A fork at the end of a cylinder rod has to twist freely about the rod, which itself cannot turn. This part connects the two.

- Datum: the rod's end face, z toward the fork.
- Two taper roller bearings with 17 mm bores sit in the rod's end. The backs of their inner rings lie at z = −1.75 and −41.25.
- The lower one is drawn up by a locknut, M16 × 1.5, 16 mm long.
- A seal for a 25 mm shaft runs between z = 1 and 8, and the housing ends at z = 8.
- The fork's underside is at z = 20, with an M20 × 1.5 thread 30 mm deep. It is screwed on hard and needs something to hold against.
- Nothing may reach below z = −80.
- Thrust 13.5 kN, push and pull. 240 pieces a year.

Pulling is the hard case: the whole 13.5 kN hangs on the locknut's thread. In the 13.7 mm groove behind it that is 13,500 / 147 = 92 MPa at peak, and the load changes with every move, so I turn the stud from 42CrMo4.

The journal is ground to 17.01 mm. That grips the bearings only lightly, so the nut can still draw the lower ring along it. Journal, its 0.6 mm fillet and the shoulder are ground as one profile, which keeps the shoulder square to the bearing.

Above it comes a 25 mm land for the seal, with a lead-in so that the lip is not cut. A 39 mm collar stands 0.5 mm off the housing and shields the seal.

The 36 mm neck gives the fork a broad seat at z = 20, and its flats, 30 mm apart, take a spanner. The M20 thread is 28 mm long, so it stops short of the end of the fork's thread.

The part in CadQuery (millimetres):

```python
"""Swivel stud. Lets the rod fork twist on the keyed rod; z = 0 level with the tube's end."""

from math import cos, hypot, radians, sin
import cadquery as cq

FOOT_X, FOOT_R, FOOT_Z = 100, 906, 135  # lean axis: half the pair's spacing, radius, height
CROSS_OFFSET = 42  # from the lean axis to the pitch axis
HEAD_X, HEAD_R, HEAD_Z = 105, 792, 1253  # upper joint's centre, legs run in
LEAD_IN = 0.8
PIN_FILLET = 0.6
ROD_TOP = 1160
PLUG_FLANGE = 8
PLUG_SEATS = (-28, -15)
COLLAR_D, NECK_D, NECK_AF, STUD_THREAD, STUD_L = 39, 36, 30, 20, 28
STUD_NUT = 16
STUD_NUT_L = 16
STUD_GRIP = 0.01  # its journal is ground to 17 k6, so that the nut can draw the lower cone along it
SWIVEL_BEARING = (17, 40, 13.25, 12, 11, 13)  # 30203
SMALL_SEAL = (25, 40, 7)
ROD_FORK_L = 88


def leg_length():
    """Length of a leg between the pitch axis and the upper joint."""
    turn = radians(60)
    up_x = HEAD_R * sin(turn) - HEAD_X * cos(turn) - FOOT_X
    up_y = FOOT_R - HEAD_R * cos(turn) - HEAD_X * sin(turn)
    run = hypot(up_x, HEAD_Z - FOOT_Z) - CROSS_OFFSET
    return hypot(run, up_y)


LEG_L = leg_length()
NECK_TOP = LEG_L - ROD_FORK_L - ROD_TOP  # the rod fork's underside, above the rod tube's end
COLLAR_Z, COLLAR_TOP, NECK_FLATS_Z = PLUG_FLANGE + 0.5, PLUG_FLANGE + 2.5, PLUG_FLANGE + 3.5
STUD_SHOULDER, STUD_NUT_Z = PLUG_SEATS[1] + SWIVEL_BEARING[2], PLUG_SEATS[0] - SWIVEL_BEARING[2]
STUD_END, STUD_TOP, JOURNAL_R = STUD_NUT_Z - STUD_NUT_L - 2, NECK_TOP + STUD_L, (SWIVEL_BEARING[0] + STUD_GRIP) / 2
NUT_RELIEF_R, THREAD_RELIEF_R = (STUD_NUT - 2.3) / 2, (STUD_THREAD - 2.3) / 2

stud = (
    cq.Workplane("XZ")
    .moveTo(0, STUD_END)
    # tail, with the nut thread's relief
    .lineTo(STUD_NUT / 2 - 1.2, STUD_END)
    .lineTo(STUD_NUT / 2, STUD_END + 1.2)
    .lineTo(STUD_NUT / 2, STUD_NUT_Z - 1)
    .lineTo(NUT_RELIEF_R, STUD_NUT_Z - 1)
    .lineTo(NUT_RELIEF_R, STUD_NUT_Z + 2)
    .lineTo(STUD_NUT / 2, STUD_NUT_Z + 2)
    # journal
    .lineTo(JOURNAL_R, STUD_NUT_Z + 2.5)
    .lineTo(JOURNAL_R, STUD_SHOULDER - PIN_FILLET)
    .tangentArcPoint((JOURNAL_R + PIN_FILLET, STUD_SHOULDER), relative=False)
    # land
    .lineTo((SMALL_SEAL[0] - LEAD_IN) / 2, STUD_SHOULDER)  # its lead-in starts inside the seal's lip
    .lineTo(SMALL_SEAL[0] / 2, STUD_SHOULDER + LEAD_IN)
    .lineTo(SMALL_SEAL[0] / 2, COLLAR_Z)
    # collar
    .lineTo(COLLAR_D / 2, COLLAR_Z)
    .lineTo(COLLAR_D / 2, COLLAR_TOP)
    # neck and upper thread, with its relief
    .lineTo(NECK_D / 2, COLLAR_TOP)
    .lineTo(NECK_D / 2, NECK_TOP)
    .lineTo(THREAD_RELIEF_R, NECK_TOP)
    .lineTo(THREAD_RELIEF_R, NECK_TOP + 3)
    .lineTo(STUD_THREAD / 2, NECK_TOP + 3)
    .lineTo(STUD_THREAD / 2, STUD_TOP - 1.2)
    .lineTo(STUD_THREAD / 2 - 1.2, STUD_TOP)
    .lineTo(0, STUD_TOP)
    .close()
    .revolve(360, (0, 0, 0), (0, 1, 0))
)

# Two spanner flats, square to x.
flats = (
    cq.Workplane("XY", origin=(0, 0, NECK_FLATS_Z))
    .pushPoints([(-NECK_AF, 0), (NECK_AF, 0)])
    .rect(NECK_AF, 2 * NECK_AF)
    .extrude(NECK_TOP - NECK_FLATS_Z)
)

result = stud.cut(flats)
```
